If a robot's control fails, its column can swing past its range with about 126 J, and a lug at its foot then hits a 16 mm steel post 110 mm behind the turning axis; the part that holds this post has to end the swing within 25° while the castings above see about 600 Nm. It lies on the base's flat top (z = 0), which has four M5 threads on a 136 mm circle, one of them straight behind the axis; a 90 mm reducer body stands up through the middle, and the column turns at z = 6. A 4 mm zeroing gauge must pass 94 mm behind the axis, and a technician must be able to set everything back after a crash.

A fixed post would stop the column in a degree or two, with several thousand Nm. So this plate is a friction brake: it holds the post firmly in daily use and slips in a crash.

Four arc slots on the 136 mm circle let it turn 22° each way under its M5 screws. At 6 kN a screw it slips at 4 × 6 kN × 2 faces × 0.175 × 68 mm = 570 Nm, and 126 J then drag it 126 / 570 = 0.22 rad, or 13°. Friction scatters widely, so that needs a test.

The plate is 4 mm S355, laser-cut, 200 mm across, with a tab behind and a 90.3 mm hole that centres it on the reducer. The slots are counterbored 1.7 mm. Without that, the button heads would rise to z = 6.75 and meet the column.

The post is welded into a 16.2 mm hole from below. The faces that slip stay free of paint. To reset it, take the cover off the column's right side, turn the column over each screw in turn to slacken it, turn the plate back and tighten.

The model, in OpenSCAD:

```openscad
// Stop plate.

$fn = 360;
eps = 0.01;

screw_clear = 5.5;  // M5

gear_body = 90;

plate_outer = 200;
plate_inner = gear_body + 0.3;
plate_thick = 4;
plate_tab = [150, 48];
tab_corner = 2;
plate_circle = 136;
plate_post = 110;

slot_count = 4;
slot_swing = 22;
slot_counterbore = [10, 1.7];  // wide, deep

post_d = 16;  // its foot is bevelled, welded into the plate from below and dressed flush
post_play = 0.2;

column_guide = 94;
gauge_seat = 4;  // H7: across

function polar(radius, angle) = radius * [cos(angle), sin(angle)];

// Slot along an arc about the origin, with round ends
module slot_arc(radius, swing, wide) {
    polygon([
        for (a = [-swing + 1 : swing - 1]) polar(radius + wide / 2, a),
        for (t = [0 : 5 : 180]) polar(radius, swing) + polar(wide / 2, swing + t),
        for (a = [swing - 1 : -1 : -swing + 1]) polar(radius - wide / 2, a),
        for (t = [0 : 5 : 180]) polar(radius, -swing) + polar(wide / 2, 180 - swing + t)
    ]);
}

module stop_slots(wide) {
    for (k = [0 : slot_count - 1])
        rotate(k * 360 / slot_count)
            slot_arc(plate_circle / 2, slot_swing, wide);
}

module stop_plate_flat() {
    difference() {
        union() {
            circle(d = plate_outer);
            translate([-plate_tab[0], -plate_tab[1] / 2])
                offset(r = tab_corner) offset(delta = -tab_corner)
                    square(plate_tab);
        }
        circle(d = plate_inner);
        stop_slots(screw_clear);
        translate([-plate_post, 0])
            circle(d = post_d + post_play);
        translate([-column_guide, 0])
            circle(r = gauge_seat / 2 + 0.5);
    }
}

difference() {
    linear_extrude(plate_thick)
        stop_plate_flat();
    translate([0, 0, plate_thick - slot_counterbore[1]])
        linear_extrude(slot_counterbore[1] + eps)
            stop_slots(slot_counterbore[0]);
}
```
